Needed: 10,000 a year of the piece that closes the back of a servo motor's housing, holds the shaft's rear bearing and carries the encoder. Datum: the housing's rear face is z = 0 on the shaft's axis; z runs rearward, y up.

- Housing: 124 bore, 7.5 deep. Four M6 socket screws at (±57.5, ±38.5) pull toward the front, heads bearing at z = 17. A 4 mm dowel sits at (36, -59.5). A notch along each outside corner, which this piece must carry on, clears the M10 bolts of the motor's front flange at (±58.3, ±58.3).
- Bearing 25 x 52 x 15 at z = 29 to 44, free to slide; a 3 mm high wave spring behind it pushes with 250 N.
- Encoder 48 across, centred at z = 54; three M3 screws on a 37 circle.
- Rear cover: face at z = 55, 124 bore, M5 screws at (±34, ±59.3).
- Electronics stand on a flat at y = 68, with M5 screws at x = ±27, z = 33. Leads rise through a 24 x 34 opening at z = 24. The encoder's cable comes forward at y = 44.
- 464 N radial, 110 °C; watertight at the housing, at the rear cover and on the flat, where a gasket lies round the leads' opening.

One piece has to line up bearing, encoder and two sealed joints, so nearly every fit is turned on a single casting. A356 from a gravity die suits the heavy corner lobes that take the screws.

The bearing's hub opens forward. Its seat is 52.03, so the outer ring can slide as the shaft grows, and the spring bears on a floor at z = 47. Six ribs join the hub to the outer ring.

Behind that floor, 7 mm of metal takes the encoder's M3 threads, and a turned recess centres its housing. The wall above has a 13 mm hole for the cable's grommet.

A spigot on each face carries an O-ring groove. The front is turned first and then used to hold the part for the rear, so that bearing and encoder share an axis.

The top is milled flat at 68 for the gasket, round a cast opening for the leads. The M6 heads sit in deep pockets, out of the rear cover's way.

The part in CadQuery (millimetres):

```python
"""Rear shield."""

import math
import cadquery as cq

POUR_STOCK = 1.2
DRAFT = math.tan(math.radians(1))
POINT = 140  # drill point
PITCH = {3: 0.5, 4: 0.7, 5: 0.8, 6: 1.0, 10: 1.5}
CLEAR = {3: 3.4, 4: 4.5, 5: 5.5, 6: 6.6}
FLANGE = 138
MARK_D = 26
MARK_DEEP = 1.2
REAR_MARK_Z = 29.5
SHIELD_L = 39
HOUSING_L = 121
REAR_L = 55
HOUSING_X = SHIELD_L
REAR_X = HOUSING_X + HOUSING_L
SIDE, TOP = 68.5, 69
SIDE_END, SIDE_FACET, TOP_FACET, TOP_END = (65.5, 40.5), (61.3, 47), (45.1, 64), (38.5, 68.2)
NOTCH, NOTCH_R = (45.8, 47.7), 9
SEAM = 0.6
SPIGOT_D, SPIGOT_L, SPIGOT_PLAY, ROOM_D = 124, 7, 0.08, 115
GROOVE_D = 120.8
GROOVE_W = 2.8
GROOVE_AT = 2.1
TIE = (57.5, 38.5)
TIE_SEAT_Z = 17
TIE_SEAT_D = 11
CAP_SCREW = (34, 59.3)
DOWEL = (36, -59.5)
DOWEL_D = 4
DOWEL_L = 12
FLAT_Y = 68
FOOT_SCREW_X, FOOT_SCREW_Y = (85, 193), 27
LEAD_X, LEAD_L, LEAD_W = 184, 24, 34  # opening for the leads
REAR_BEARING = (25, 52, 15)
REAR_HUB_Z = 26
REAR_FLOOR_Z = 47
REAR_WALL_Z = 49.5
REAR_HOLE_D = 24
REAR_SEAT_D = REAR_BEARING[1] + 0.03  # the outer ring floats
ENCODER_D = 48
ENCODER_PCD = 37
ENCODER_SEAT_Z = 54
ENCODER_SEAT_D = ENCODER_D + SPIGOT_PLAY / 2
WIRE_HOLE_Y = 44
WIRE_HOLE_D = 13


def corners(x, y):
    return [(sx * x, sy * y) for sx in (-1, 1) for sy in (-1, 1)]


def polar(r, angle):
    return (r * math.cos(math.radians(angle)), r * math.sin(math.radians(angle)))


ENCODER_SCREWS = [polar(ENCODER_PCD / 2, 30 + 120 * k) for k in range(3)]
CAP_THREAD = 12
FOOT_THREAD = 8.8


def outline(points):
    """A sketch through corners (x, y), or (x, y, radius) where they are rounded."""
    sketch = cq.Sketch().polygon([p[:2] for p in points] + [points[0][:2]])
    for x, y, r in (p for p in points if len(p) == 3):
        sketch = sketch.vertices(cq.selectors.NearestToPointSelector((x, y, 0))).fillet(r).reset()
    return sketch


def profile(points):
    """The half section (r, z) of a round piece."""
    return cq.Workplane("XZ").placeSketch(outline(points))


def cone(d0, z0, d1, z1):
    return profile([(0, z0), (d0 / 2, z0), (d1 / 2, z1), (0, z1)]).revolve()


def core_d(d):
    return round(d - PITCH[d], 1)


def drill_depth(d, thread):
    return thread + 2 * PITCH[d]


def tip(d):
    return d / 2 / math.tan(math.radians(POINT / 2))


def drilled(d, depth):
    """A blind hole from z = 0 down."""
    return profile([(0, 0), (d / 2, 0), (d / 2, -depth), (0, -depth - tip(d))]).revolve()


def tapped(d, thread):
    """A blind tapped hole from z = 0 down."""
    return drilled(core_d(d), drill_depth(d, thread)).union(cone(d, -thread, d, 0))


def frame_section(z, inset=0.0):
    """Crowned sides and top, with a notch at each corner for the flange bolts."""
    corner = [SIDE_END, SIDE_FACET, NOTCH, TOP_FACET, TOP_END]
    section = cq.Workplane("XY").moveTo(SIDE_END[0], -SIDE_END[1])
    for s in (1, -1):
        section = section.threePointArc((s * SIDE, 0), (s * SIDE_END[0], s * SIDE_END[1]))
        for x, y in corner[1:]:
            section = section.lineTo(s * x, s * y)
        section = section.threePointArc((0, s * TOP), (-s * TOP_END[0], s * TOP_END[1]))
        for x, y in reversed(corner[:-1]):
            section = section.lineTo(-s * x, s * y)
    wire = section.close().val()
    notches = [v for v in wire.Vertices() if abs(abs(v.X) - NOTCH[0]) < 0.01]
    return wire.fillet2D(NOTCH_R, notches).scale(1 - inset / TOP).translate(cq.Vector(0, 0, z))


def round_mark(z, side):
    """The shallow round seat on a shield's side."""
    mark = cone(MARK_D - 2 * MARK_DEEP, 0, MARK_D + 2, MARK_DEEP + 1)
    return mark.rotate((0, 0, 0), (0, 1, 0), side * 90).translate((side * (SIDE - MARK_DEEP), 0, z))


def spigot_stock(z, way):
    """What the lathe takes from a joint face at z and from the spigot that stands out of it."""
    r, g = (SPIGOT_D - SPIGOT_PLAY) / 2, GROOVE_D / 2
    points = [(FLANGE, 0), (r, 0), (r, GROOVE_AT), (g, GROOVE_AT), (g, GROOVE_AT + GROOVE_W), (r, GROOVE_AT + GROOVE_W),
              (r, SPIGOT_L - 0.8), (r - 0.8, SPIGOT_L), (ROOM_D / 2 - 2, SPIGOT_L), (ROOM_D / 2 - 2, SPIGOT_L + 2), (FLANGE, SPIGOT_L + 2)]
    return profile([(a, z + way * b) for a, b in points]).revolve()


def cast_spigot(d, length, z, way):
    """A spigot with its stock, blended into the raw face."""
    r, s = d / 2 + POUR_STOCK, POUR_STOCK
    points = [(0, -1), (r + 1.9, -1), (r + 1.9, s), (r + 0.2, s, 1.5), (r, length + s), (0, length + s)]
    return profile([(p[0], z + way * p[1], *p[2:]) for p in points]).revolve()


def rib(r0, r1, z0, z1):
    """A drafted rib along x, from its root at z0 to its crest at z1."""
    root = 1.5 + 2 * DRAFT * abs(z1 - z0)
    section = outline([(-root, z0), (root, z0), (1.5, z1, 1), (-1.5, z1, 1)])
    return cq.Workplane("YZ", origin=(r0, 0, 0)).placeSketch(section).extrude(r1 - r0)


def lead_core():
    """The opening through the rear shield's top."""
    section = cq.Sketch().rect(LEAD_W + 1, LEAD_L + 1).vertices().fillet(8)
    return cq.Workplane("XZ", origin=(0, TOP + 1, LEAD_X - REAR_X)).placeSketch(section).extrude(18, taper=2)


def rear_shield_casting():
    end, seat, floor = SPIGOT_L + POUR_STOCK, REAR_BEARING[1] / 2 - POUR_STOCK, REAR_WALL_Z
    sections = [frame_section(-POUR_STOCK, SEAM + POUR_STOCK), frame_section(SEAM), frame_section(REAR_L - SEAM), frame_section(REAR_L + POUR_STOCK, SEAM + POUR_STOCK)]
    part = (
        cq.Workplane(obj=cq.Solid.makeLoft(sections, True))
        .union(cast_spigot(SPIGOT_D, SPIGOT_L, 0, -1))
        .union(cast_spigot(SPIGOT_D, SPIGOT_L, REAR_L, 1))
    )
    # room for the leads, bearing hub and rear wall
    part = part.cut(
        profile([(0, -end), (ROOM_D / 2, -end), (ROOM_D / 2 - 1.2, floor, 2), (seat + 7.6, floor, 2), (seat + 6.6, REAR_HUB_Z, 1), (seat, REAR_HUB_Z),
                 (seat - 0.7, REAR_FLOOR_Z - POUR_STOCK, 1.5), (REAR_HOLE_D / 2 - POUR_STOCK, REAR_FLOOR_Z - POUR_STOCK), (REAR_HOLE_D / 2 - 1.4, floor), (REAR_HOLE_D / 2 - POUR_STOCK, REAR_L),
                 (ROOM_D / 2 - 0.4, REAR_L, 1.5), (ROOM_D / 2, REAR_L + end), (0, REAR_L + end)]).revolve()
    )
    for k in range(6):
        part = part.union(rib(seat + 4, ROOM_D / 2 + 1, floor + 1, REAR_HUB_Z + 10).rotate((0, 0, 0), (0, 0, 1), 60 * k))
    part = part.cut(cone(WIRE_HOLE_D, floor - 1, WIRE_HOLE_D + 1, REAR_L + 1).translate((0, WIRE_HOLE_Y, 0)))
    part = part.cut(lead_core())
    for side in (-1, 1):
        part = part.cut(round_mark(REAR_MARK_Z, side))
    return part


seat = REAR_SEAT_D / 2
part = rear_shield_casting().cut(spigot_stock(0, -1)).cut(spigot_stock(REAR_L, 1))
part = part.cut(
    profile([(0, REAR_HUB_Z), (seat + 0.8, REAR_HUB_Z), (seat, REAR_HUB_Z + 0.8), (seat, REAR_FLOOR_Z), (REAR_HOLE_D / 2, REAR_FLOOR_Z),
             (REAR_HOLE_D / 2, ENCODER_SEAT_Z), (ENCODER_SEAT_D / 2, ENCODER_SEAT_Z), (ENCODER_SEAT_D / 2, REAR_L + 1), (0, REAR_L + 1)]).revolve()
)
part = part.cut(cq.Workplane("XY").pushPoints(corners(*TIE)).circle(CLEAR[6] / 2).extrude(REAR_L))
part = part.cut(
    cq.Workplane("XY", origin=(0, 0, TIE_SEAT_Z)).pushPoints(corners(*TIE)).circle(TIE_SEAT_D / 2).extrude(REAR_L - TIE_SEAT_Z)
)
for x, y in corners(*CAP_SCREW):
    part = part.cut(tapped(5, CAP_THREAD).translate((x, y, REAR_L)))
part = part.cut(cq.Workplane("XY").pushPoints(ENCODER_SCREWS).circle(3 / 2).extrude(REAR_L))
part = part.cut(drilled(DOWEL_D, DOWEL_L / 2 + 1).rotate((0, 0, 0), (1, 0, 0), 180).translate((*DOWEL, 0)))
part = part.cut(cq.Workplane("XY").box(FLANGE, 5, REAR_L, centered=(True, False, False)).translate((0, FLAT_Y, 0)))
for s in (-1, 1):
    screw = tapped(5, FOOT_THREAD).rotate((0, 0, 0), (1, 0, 0), -90)
    part = part.cut(screw.translate((s * FOOT_SCREW_Y, FLAT_Y, FOOT_SCREW_X[1] - REAR_X)))

result = part
```
